The platform of a lift table is open at each end below its top plate. Something must close that gap and support a light safety bar that hangs beneath.

- Space between the platform's two side bars: 1,609 mm.
- The side bars reach 152 mm down from the underside of the top plate; the closure should end level with them.
- A main cross bar 125 mm further in carries the lift's loads.
- Two 51 mm square lugs for the safety bar are welded behind the lower edge, 600 mm either side of centre.
- The safety bar weighs about 10 kg in all and hangs at four such lugs. When a foot lifts it, it comes up against the lower edge.
- Indoors.
- 10 a year.

Since the cross bar behind it takes the lift's loads, this part only closes the end and holds about 25 N at each lug. Mild steel S235 is ample.

The 152.4 mm depth is a stock width of flat bar, so the piece is sawn to 1,609.2 mm and needs no other work. Its straight lower edge is the stop for the safety bar when that is lifted.

A thickness of 6.35 mm takes the lugs' welds and a kick without buckling. There are no holes: edges and lugs are all welded.

The model, in FreeCAD:

```python
"""End rim."""

import FreeCAD as App
import Part
from FreeCAD import Vector

TABLE_X = 830
RIM_H = 152.4
SIDE_BAR_T = 25.4
END_RIM_T = 6.35
INSIDE_X = TABLE_X - SIDE_BAR_T

result = Part.makeBox(2 * INSIDE_X, RIM_H, END_RIM_T, Vector(-INSIDE_X, -RIM_H / 2, 0))
Part.show(result)
```
